This is the left side wall of a battery cart's welded chassis; it closes the side and keeps feet from under it. With x to the rear from the rear axle and z up from the floor, it joins the edges of a 10 mm deck (top at z 275, x -503 to 110) and a 6 mm floor plate (underside at z 200, x -503 to -168), both ending 365 mm from the centreline, carries a hood lug on its top edge at x -382, and must let a truck fork into a pocket at x -335 to -183, z 206 to 265. A 250 mm wheel turns on the axle at z 125 in the plane of the wall, and a guard up to z 145 sweeps 453 mm round a vertical axis on the centreline at x -800; 150 are needed a year.

The wall has to close a side, yet leave room for a wheel, a fork and a swinging guard. All of that is outline, so it is one flat blank of 5 mm S235, laser-cut with no folds and welded to the edges of deck and floor plate.

The wheel arch has a radius of 138 mm, 13 mm more than the tyre. That leaves 12 mm of steel above it, which is enough because the deck's edge is welded behind. The pocket's opening is cut to its full 152 x 59 mm, so a fork meets no lip.

The lower edge hangs 15 mm above the floor. Below the floor plate the wall starts at x -495: its inner corner is then √(305² + 365²) = 476 mm from the steering axis, and the guard passes 23 mm clear.

The model, in OpenSCAD:

```openscad
// Skirt, drawn flat: x is the brief's x, y its height z above the floor; the
// thickness runs outward from the inner face at z = 0, which stands 365 from
// the centreline.

$fn = 240;

TAIL_X = 110;
DECK_Z = 275;  // top of the deck
DECK_T = 10;
BELLY_Z = 200;  // underside of the fork pockets' floor
BELLY_T = 6;
WALL_T = 5;  // this wall's thickness
SKIRT_X = -495;
SKIRT_Z = 15;
POCKETS_X = [-655, -335];  // front edges of the two fork pockets
POCKET_W = 152;
ARCH_R = 138;
ARCH_FOOT_X = -107;
WHEEL_D = 250;
AXLE_Z = WHEEL_D / 2;

POCKET_Z0 = BELLY_Z + BELLY_T;
POCKET_Z1 = DECK_Z - DECK_T;
STEP_X = POCKETS_X[0] + POCKET_W;  // the skirts begin behind the front pocket

// A rectangle by its edges.
module patch(x0, x1, y0, y1) {
    translate([x0, y0])
        square([x1 - x0, y1 - y0]);
}

module skirt() {
    linear_extrude(height = WALL_T)
        difference() {
            polygon([
                [SKIRT_X, SKIRT_Z],
                [ARCH_FOOT_X, SKIRT_Z],
                [ARCH_FOOT_X, AXLE_Z],
                [TAIL_X, AXLE_Z],
                [TAIL_X, DECK_Z],
                [STEP_X, DECK_Z],
                [STEP_X, BELLY_Z],
                [SKIRT_X, BELLY_Z]
            ]);
            translate([0, AXLE_Z])
                circle(r = ARCH_R);
            patch(POCKETS_X[1], POCKETS_X[1] + POCKET_W, POCKET_Z0, POCKET_Z1);
        }
}

skirt();
```
